When a robot's ball pan is down, an adjustable screw rests on the frame and helps to carry it. This part holds that screw at the end of an arm.

- The arm is a 30 x 30 mm steel tube with a 2 mm wall, cut square. The part is welded to its end.
- The screw is M12, upright, with its axis 23 mm beyond the arm's end.
- One nut above and one below lock it. They are 18 mm across the flats and need room to turn.
- Worst load: 1,300 N upward through the screw, if the pan's other rests carry nothing.
- The height is set once, then checked at service.
- Mud and rain. Yearly need: 30.

A thread in the part would rust and wear. Since two nuts lock the screw, a plain 13 mm hole is enough, and the part becomes a drilled piece of flat bar.

The bar is 30 mm wide, like the arm, so both edges line up for welding. It is 46 mm long with the hole in its middle, which puts the screw 23 mm from the arm. A nut is 20.8 mm over its corners, so it turns 12 mm clear of the tube's end.

Thickness follows from the weld. The moment there is 1,300 x 23 = 30 N m. In the bar itself, 10 mm would be enough, at 30,000 / (30 x 10² / 6) = 60 MPa. But the bar, flush with the arm's top, meets only the tube's 2 mm walls: at 10 mm, a strip of 30 x 2 mm and two legs that reach 8 mm below it. Their section modulus is 98 mm³, and 30,000 / 98 = 306 MPa is more than the 235 MPa at which S235 yields.

So the bar is 20 mm thick: the legs are then 18 mm deep, the modulus is 387 mm³ and the stress 78 MPa.

S235 welds easily to the arm. The piece is sawn, drilled and tumbled, then welded on and coated with the arm.

CAD program (build123d, mm):

```python
"""Stop tab. The origin is on the screw's axis, at the underside; z is up, and the arm ends at x = -23.
STOP_BAR_END and STOP_SCREW_Y are places on the robot; only their difference counts here."""

from build123d import *

STOP_BAR = 30
STOP_BAR_END = -315
STOP_SCREW_Y = -292
STOP_TAB_T = 20  # for the weld, which holds only on the arm's 2 mm walls
LOW = (Align.CENTER, Align.CENTER, Align.MIN)
length = 2 * (STOP_SCREW_Y - STOP_BAR_END)
width = STOP_BAR
thickness = STOP_TAB_T
holes = [(0, 0, 13)]

with BuildPart() as part:
    Box(length, width, thickness, align=LOW)
    for x, y, diameter in holes:
        with Locations((x, y, thickness)):
            Hole(diameter / 2)

result = part.part
```
